This rib stands where a drone's centre body meets the wing, at y = 156 to 158 on each side. It passes the body's weight into the spars: about 140 N per rib in a hard landing.

From the masts (x forward) and the chord plane (z up), a 25 mm spar passes at x = -95, z = 9 and a 20 mm spar at x = 57, z = 30. The skins' outsides lie at z = -24 and 61 at the first, and at -24 and 73 at the second. The leading edge is at x = 226; leave its first 7 mm to a backing strip. The tail must sit on a trailing bar whose front edge is x = -335 and top is z = 3.

Cross walls 2 mm thick arrive with 12 mm high tabs starting at x = 160, 33 and -121 (centred on z = 0) and at x = -150 (z = 9). Six leads up to 5 mm thick pass between x = 80 and 125. Eighty a year, and every gram counts.

The loads on this rib lie in its own plane, so a flat sheet is enough: 2 mm plywood, cut on the laser. On the main spar, 140 N over 25 × 2 mm of bearing is under 3 MPa.

The outline follows the inside of the skins, less a bond line. It is blunt at the nose, and its tail laps 10 mm over the trailing bar.

Spar holes have 0.2 mm of play for adhesive. The four tab slots are 2.2 × 12.2 mm, so the cross walls locate themselves before bonding.

Four openings take out weight and leave 9 mm under each skin. They also keep more than 8 mm of wood beside the spar holes. The one from x = 76 to 146 is the way for the leads. All four have 6 mm corners, which don't start a crack or cut a cable.

CAD program (FreeCAD, mm):

```python
"""Root rib, drawn flat: X is the brief's x, Y is its z, and the thickness runs along Z."""

import math
import FreeCAD as App
import Part
from FreeCAD import Vector

SPAN = 2000
SHAFT_Z = 9  # height of the main (25 mm) spar and of the tab at x = -150
NOSE_X, LEAD_SWEEP = 325, 32
TAIL_X, TRAIL_SWEEP = -338, 7
BLEND = 60
ROOT_HEIGHT, TIP_HEIGHT = 86, 29
TIP_Y = 745
AEROFOIL = [(0, 0), (0, 0.54), (0.1, 1.08), (0.3, 1.3), (0.6, 0.86), (1, 0)]
BELLY, TIP_BELLY, KINK_Y = 24, 15, 520  # flat underside
CHIN, RAMP_X, TIP_RAMP_X = 60, -115, -205
SKIN = 0.5
BOND = 0.15
PLY = 2
RIB_BLUNT = 7
TAIL_TOP = 2.9
TAIL_BOTTOM = 3.6
BAYS = [(158, 318, -190, -160, -11, 185), (331, 491, -232, -184, -11, 185), (503, TIP_Y, -270, -240, -9, 150)]
BAR_THICK = 6
BAR_CENTRE_X = -335
MAIN_SPAR_X, MAIN_SPAR_D = -95, 25
FRONT_SPAR_X, FRONT_SPAR_Z, FRONT_SPAR_D = 57, 30, 20
SPAR_PLAY = 0.2
NOSE_BULKHEAD_X, FIREWALL_X, REAR_BULKHEAD_X = 160, 33, -121
TAB, TAB_PLAY = 12, 0.2
RIB_RIM = 9
CASSETTE_X = 8
CASSETTE_T = 2
WEB_X = CASSETTE_X + CASSETTE_T


def tan(degrees):
    return math.tan(math.radians(degrees))


def station(y):
    """Distance from the centre line, rounded where the two halves blend."""
    return abs(y) if abs(y) >= BLEND else (BLEND + y * y / BLEND) / 2


def lead(y):
    return NOSE_X - tan(LEAD_SWEEP) * station(y)


def trail(y):
    return TAIL_X - tan(TRAIL_SWEEP) * station(y)


def nose_set(y):
    """How much further back than its thickness a wall ends at the swept leading edge."""
    return math.hypot(1, tan(LEAD_SWEEP) * min(abs(y) / BLEND, 1))


def upper_poles(y, wall=0.0):
    """The upper side's Bezier curve at y, wall inside the outer surface."""
    height = ROOT_HEIGHT + (TIP_HEIGHT - ROOT_HEIGHT) * station(y) / TIP_Y
    inward = [(nose_set(y), 0), (nose_set(y), 0.7), (0.3, 1.15), (0, 1), (0, 1), (0, 1)]
    return [[(lead(y) + (trail(y) - lead(y)) * t - wall * a, height * h + TAIL_TOP * t - wall * b) for (t, h), (a, b) in zip(AEROFOIL, inward)]]


def lower_poles(y, wall=0.0):
    """The underside's three Bezier curves at y: chin, flat and ramp."""
    out = max(abs(y) - KINK_Y, 0) / (TIP_Y - KINK_Y)
    z = wall - BELLY - (TIP_BELLY - BELLY) * out
    ramp, nose = RAMP_X + (TIP_RAMP_X - RAMP_X) * out, lead(y) - wall * nose_set(y)
    chin, run = lead(y) - CHIN + 10 * out, ramp - trail(y)
    return [[(nose, 0), (nose, 0.6 * z), (lead(y) - 0.4 * CHIN, z), (chin, z)], [(chin, z), (ramp, z)],
            [(ramp, z), (ramp - 0.25 * run, z), (ramp - 0.6 * run, wall - 5), (trail(y), wall - TAIL_BOTTOM)]]


def reach(poles, x):
    """Where a Bezier curve passes x: its parameter and its height."""
    low, high = 0.0, 1.0
    for _ in range(48):
        s, row = (low + high) / 2, poles
        while len(row) > 1:
            row = [(a[0] + (b[0] - a[0]) * s, a[1] + (b[1] - a[1]) * s) for a, b in zip(row, row[1:])]
        low, high = (s, high) if row[0][0] > x else (low, s)
    return s, row[0][1]


def on_curves(curves, x):
    return reach(next((c for c in curves if c[-1][0] <= x), curves[-1]), x)[1]


def top(x, y, wall=SKIN + BOND):
    return on_curves(upper_poles(y, wall), x)


def bottom(x, y, wall=SKIN + BOND):
    return on_curves(lower_poles(y, wall), x)


def edges_of(curves):
    edges = []
    for c in curves:
        points = [Vector(x, z, 0) for x, z in c]
        if len(points) > 2:
            curve = Part.BezierCurve()
            curve.setPoles(points)
        else:
            curve = Part.LineSegment(*points)
        edges.append(curve.toShape())
    return edges


def rectangle(x0, x1, y0, y1):
    return [(x0, y0), (x1, y0), (x1, y1), (x0, y1)]


def outline(points, radius=0.0):
    """A flat piece through the points, with rounded corners."""
    corners = [Vector(x, y, 0) for x, y in points]
    piece = Part.Face(Part.makePolygon(corners + corners[:1])).extrude(Vector(0, 0, PLY))
    if radius:
        piece = piece.makeFillet(radius, [e for e in piece.Edges if abs(e.CenterOfMass.z - PLY / 2) < 1e-6])
    return piece


def rib_plan(y, rear, bar):
    """The section inside the skins at a rib's outboard face, blunt behind the nose strip; its tail laps on the trailing bar."""
    wall = SKIN + BOND / 2  # the bond line widens inboard, where the wing is thicker
    upper, lower = upper_poles(y + PLY, wall), lower_poles(y + PLY, wall)
    edges = edges_of(upper + [[upper[0][-1], lower[-1][-1]]] + [c[::-1] for c in lower[::-1]])
    section = Part.Face(Part.Wire(edges)).extrude(Vector(0, 0, PLY))
    plan = section.common(outline(rectangle(rear, lead(y + PLY) - RIB_BLUNT, -ROOT_HEIGHT, ROOT_HEIGHT)))
    return plan.cut(outline(rectangle(-SPAN / 2, bar, -BELLY, BAR_THICK / 2)))


def openings(y, spans):
    """Lightening holes and cable ways between pairs of x."""
    rim = lambda x: (bottom(x, y + PLY) + RIB_RIM, top(x, y + PLY) - RIB_RIM)
    return [outline([(a, rim(a)[0]), (b, rim(b)[0]), (b, rim(b)[1]), (a, rim(a)[1])], 6) for a, b in spans]


def tab_slot(x, z):
    return outline(rectangle(x - TAB_PLAY / 2, x + PLY + TAB_PLAY / 2, z - (TAB + TAB_PLAY) / 2, z + (TAB + TAB_PLAY) / 2))


def web_slot(bay):
    return tab_slot(bay[3] + WEB_X, SHAFT_Z)


def spar_holes():
    spars = [(MAIN_SPAR_X, SHAFT_Z, MAIN_SPAR_D), (FRONT_SPAR_X, FRONT_SPAR_Z, FRONT_SPAR_D)]
    return [Part.makeCylinder((d + SPAR_PLAY) / 2, PLY, Vector(x, z, 0)) for x, z, d in spars]


ROOT_RIB_Y = BAYS[0][0] - PLY

slots = [web_slot(BAYS[0]), *(tab_slot(x, 0) for x in (NOSE_BULKHEAD_X, FIREWALL_X, REAR_BULKHEAD_X))]
holes = openings(ROOT_RIB_Y, [(-74, -28), (-20, 24), (76, 146), (172, 202)])

result = rib_plan(ROOT_RIB_Y, rear=BAR_CENTRE_X - 10, bar=BAR_CENTRE_X).cut(spar_holes() + slots + holes)
Part.show(result)
```
